We need a bracket that holds the filler-wire spool above the elbow of a welding arm; 400 a year, one per arm.

Datum: the top of the elbow's flat pad, midway between its two tapped M6 holes, which are 28 mm apart along x. Y points to the spool, z up.

- The spool's spindle has an 80 mm flange. Its mounting face is at y = 25, its axis at x = 0, z = 136.
- The flange has four M6 threads, at (x, z) = (26, 151), (0, 166), (−26, 121) and (26, 121). Their hex bolts come from the side away from the spool, with 12 mm washers.
- The spool turns 10 mm beyond that face, so nothing may pass the face.

Spool and spindle weigh 3.3 kg, centred 33.5 mm beyond the face. An emergency stop loads them with 260 N in any direction across the spindle and, at the same time, 75 N along it. Indoors, in welding fume.

The spool hangs beyond the face while the pad's holes lie 25 mm behind it, so the bracket is an upright web with a foot turned back over the pad. One 4.76 mm plate, laser-cut and bent three times, does this without welding.

The foot is worst at its two 6.6 mm holes, where 44.5 − 13.2 = 31.3 mm of width is left. An upward 260 N × 58.5 mm and 75 N × 136 mm add up to 25.4 N m. On 31.3 × 4.76²/6 = 118 mm³ that is 215 MPa. S235 would be almost at yield, so the plate is S355.

Two side flanges, up to 36 mm deep, stiffen the web. They end 104 mm up, because the washers of the spindle's lower bolts, at 121 mm, would otherwise sit on their bends. Above them the web widens to 78 mm to back the spindle's flange. Reliefs of 5 mm part the foot's bend from the side bends, so that each folds freely. Tumbling takes off the laser's burrs.

CAD program (build123d, mm):

```python
"""Spool bracket. A channel with a foot. Its origin is on the foot's underside, on the back of the web, where the spindle's flange lies: 25 mm from the brief's datum toward the spool. Here y is up, and z points away from the spool."""

import math
from build123d import *

CLEAR = {3: 3.4, 4: 4.5, 5: 5.5, 6: 6.6, 8: 9, 10: 11, 12: 13.5}
PLATE = 4.76
SPOOL_PAD_Z, SPOOL_FOOT_HOLES = 108, [(79, -27), (107, -27)]  # places and heights, here and in the next two lines, are from a point in the elbow; the brief's datum is at (93, -27, 108)
SPOOL_AT = (93, 244)
BRACKET_Y, BRACKET_W, BRACKET_TOP, BRACKET_DEPTH, BRACKET_RIB, BEND_R = -2, 78, 310, 36, (192, 212), 7
SPINDLE_PCD = 60
SPINDLE_BOLTS = (30, 90, 210, 330)


def level(z, x=0, y=0, way=1):
    return Plane((x, y, z), (1, 0, 0), (0, 0, way))


def across(y, x=0, z=0, way=-1):
    """Square to y. Looking toward -y, its own axes are x and z."""
    return Plane((x, y, z), (1, 0, 0), (0, way, 0))


def along(x, y=0, z=0, way=1):
    """Square to x. Looking toward +x, its own axes are y and z."""
    return Plane((x, y, z), (0, 1, 0), (way, 0, 0))


def spots(plane, points):
    return [plane.location * Pos(u, v) for u, v in points]


def polar(r, angle):
    return r * math.cos(math.radians(angle)), r * math.sin(math.radians(angle))


def outline(points):
    """A face through corners (u, v) or (u, v, radius); a negative radius is a chamfer."""
    corners = []
    for before, here, after in zip([points[-1], *points], points, [*points[1:], points[0]]):
        p = Vector(here[:2])
        u, v = (Vector(before[:2]) - p).normalized(), (Vector(after[:2]) - p).normalized()
        if len(here) == 2 or here[2] < 0:
            corners += [[p]] if len(here) == 2 else [[p - u * here[2]], [p - v * here[2]]]
            continue
        half = math.radians(u.get_angle(v)) / 2
        run = here[2] / math.tan(half)
        corners.append([p + u * run, p + (u + v).normalized() * (here[2] / math.sin(half) - here[2]), p + v * run])
    edges = []
    for here, after in zip(corners, [*corners[1:], corners[0]]):
        edges += [Edge.make_three_point_arc(*here)] if len(here) == 3 else []
        edges += [Edge.make_line(here[-1], after[0])] if (after[0] - here[-1]).length > 1e-6 else []
    face = Face(Wire(edges))
    return face if face.normal_at().Z > 0 else Face(Wire([e.reversed() for e in edges[::-1]]))


def prism(plane, shape, height, draft=0, edge=0):
    """An outline drawn out of its plane, with draft, and a radius on the far edge."""
    face = outline(shape) if isinstance(shape, list) else shape
    solid = Solid.extrude_taper(face, (0, 0, height), draft) if draft else Solid.extrude(face, (0, 0, height))
    if edge:
        solid = solid.fillet(edge, solid.faces().sort_by(Axis.Z)[-1].edges())
    return plane * solid


BRACKET_WEB = BRACKET_W / 2 - BEND_R - PLATE  # half the flat between the side bends
BRACKET_RELIEF = 5
BRACKET_HEAD = [(BRACKET_W / 2, BRACKET_RIB[1] - SPOOL_PAD_Z + BRACKET_RELIEF), (BRACKET_W / 2, BRACKET_TOP - SPOOL_PAD_Z - 16, 4), (BRACKET_W / 2 - 16, BRACKET_TOP - SPOOL_PAD_Z, 4)]
BRACKET_BOLTS = [(u, SPOOL_AT[1] - SPOOL_PAD_Z + v) for u, v in (polar(SPINDLE_PCD / 2, a) for a in SPINDLE_BOLTS)]

turn, (low, high) = BEND_R + PLATE, (z - SPOOL_PAD_Z for z in BRACKET_RIB)
start, foot = turn + BRACKET_RELIEF, BRACKET_WEB - BRACKET_RELIEF
half = [(foot, turn), (foot, start), (BRACKET_WEB, start), (BRACKET_WEB, high), (BRACKET_WEB, high + BRACKET_RELIEF), *BRACKET_HEAD]
flange = [(0, 0), (turn, 0, turn), (turn, BRACKET_DEPTH), (BEND_R, BRACKET_DEPTH), (BEND_R, PLATE, BEND_R), (0, PLATE)]
with BuildPart() as bracket:
    extrude(outline([*half, *[(-p[0], *p[1:]) for p in half[::-1]]]), PLATE, dir=(0, 0, 1))
    side = prism(across(high, BRACKET_WEB), flange, high - start) - prism(along(0), [(high, turn + 1), (high + 1, turn + 1), (high + 1, BRACKET_DEPTH), (low, BRACKET_DEPTH)], BRACKET_W)
    add([side, side.mirror(Plane.YZ)])
    add(prism(Plane((foot, turn, 0), (0, -1, 0), (-1, 0, 0)), flange, 2 * foot))
    with Locations(*spots(level(PLATE), BRACKET_BOLTS), *[across(PLATE, x - SPOOL_AT[0], BRACKET_Y - y, 1).location for x, y in SPOOL_FOOT_HOLES]):
        Hole(CLEAR[6] / 2, PLATE)

result = bracket.part
```
